Design the disposable tip for a 10 µL pipette, whose cone is 3.1 mm across its end, widens 0.07 mm per mm and must seat 5 mm into the tip at 15 N or less; the ejector needs a collar 4.5 to 6 mm across and 4 to 8 mm high. The tip hangs by a shoulder, the datum, on a 1.5 mm plate with a 4 mm hole that opens to 4.5 mm at the top, and takes the seating force there; tips hang nested on one axis every 18.5 mm, needing 0.25 mm of air a side, and nothing may reach more than 47 mm below the shoulder. It holds 10 µL, marked at 2, 5 and 10, reaches 35 mm beyond the cone, touches the sample, and bears 121 °C steam, at 192 million a year.

Reach and seat add up to 40 mm; a 45 mm tip leaves 5 mm spare and ends 40.5 mm below the shoulder. The cone's wall is 0.3 mm, which keeps 0.30 mm of air a side between nested tips.

Gripping the pipette over the full 5 mm would take far more than 15 N. The socket is therefore eased by 0.06 mm on diameter, and one ring, 4.3 mm down, seals with 0.05 mm of stretch. I estimate 12 N, to be tested.

Six ribs under the 6 mm rim form the shoulder. They bear on about 1.5 mm² of plate, 10 MPa at 15 N, and leave the wall between them thin enough to stretch.

Medical polypropylene suits sample and steam. The tip is injection moulded in a multi-cavity tool; the core pin passes through the 0.4 mm orifice to stay centred, and the 0.03 mm high ring strips off it. Steps of 0.05 mm outside mark the volumes.

The part in FreeCAD (millimetres):

```python
"""Tip. Origin: on the axis, at the shoulder that rests on the deck."""

import math

import FreeCAD as App
import Part
from FreeCAD import Vector

RIB_DRAFT = 0.5
TIP_L = 45
SOCKET_D, SOCKET_TAPER, SOCKET_L = 3.4, 0.07, 8  # tip 10: takes the cone of a 10 µL hand pipette
RING_DEPTH, RING_W, RING_RAMP, SOCKET_EASE = 4.3, 0.2, 0.2, 0.06
MOUTH_LEAD = 0.5
RIM_D, RIM_H = 6, 0.7
COLLAR_D, COLLAR_H = 4.6, 4.5  # the wall between its ribs thins down to the cone's, which stretches at the ring
COLLAR_RIBS, COLLAR_RIB_D, COLLAR_RIB_W = 6, 5.7, 0.5
TIP_WALL, ORIFICE_D = 0.3, 0.4
MARKS_UL, MARK_STEP = (2, 5, 10), 0.05  # graduations, as fine steps round the cone
CONE_TOP_D = SOCKET_D + SOCKET_EASE - SOCKET_TAPER * SOCKET_L
CONE_TAPER = (CONE_TOP_D - ORIFICE_D) / (TIP_L - SOCKET_L)


def socket(depth, ease=SOCKET_EASE):
    """A point (radius, height) on the tip's socket, so far below its mouth."""
    return (SOCKET_D + ease - SOCKET_TAPER * depth) / 2, COLLAR_H - depth


def rib_section(z, inset):
    """The outline of the rib on +x at height z, drawn in by inset on every side."""
    x1, x2 = socket(0)[0] + inset, COLLAR_RIB_D / 2 - inset
    y = COLLAR_RIB_W / 2 - inset
    return Part.makePolygon([Vector(x1, -y, z), Vector(x2, -y, z), Vector(x2, y, z), Vector(x1, y, z), Vector(x1, -y, z)])


end, under_rim = COLLAR_H - TIP_L, COLLAR_H - RIM_H
marks = []
for volume in MARKS_UL:  # each step lies where the bore holds that volume
    bore = (ORIFICE_D**3 + 12 * CONE_TAPER * volume / math.pi) ** (1 / 3)
    z = end + (bore - ORIFICE_D) / CONE_TAPER
    marks += [(bore / 2 + TIP_WALL - MARK_STEP, z), (bore / 2 + TIP_WALL, z)]
cone = [(ORIFICE_D / 2 + TIP_WALL, end), *marks, *[(r + TIP_WALL, z) for r, z in (socket(SOCKET_L), socket(COLLAR_H))]]
collar = [(COLLAR_D / 2, under_rim), (RIM_D / 2, under_rim), (RIM_D / 2, COLLAR_H)]
mouth = [(socket(MOUTH_LEAD)[0] + MOUTH_LEAD, COLLAR_H), socket(MOUTH_LEAD)]
above, below = RING_DEPTH - RING_W / 2, RING_DEPTH + RING_W / 2
ring = [socket(above - RING_RAMP), socket(above, 0), socket(below, 0), socket(below + RING_RAMP)]
profile = [*cone, *collar, *mouth, *ring, socket(SOCKET_L), (ORIFICE_D / 2, end)]
points = [Vector(r, 0, z) for r, z in profile]
tip = Part.Face(Part.makePolygon(points + points[:1])).revolve(Vector(0, 0, 0), Vector(0, 0, 1), 360)

# the ribs' ends are the shoulder
inset = under_rim * math.tan(math.radians(RIB_DRAFT))
rib = Part.makeLoft([rib_section(0, inset), rib_section(under_rim, 0)], True, True)
ribs = [rib.rotated(Vector(0, 0, 0), Vector(0, 0, 1), i * 360 / COLLAR_RIBS) for i in range(COLLAR_RIBS)]

result = tip.multiFuse(ribs).removeSplitter()
Part.show(result)
```
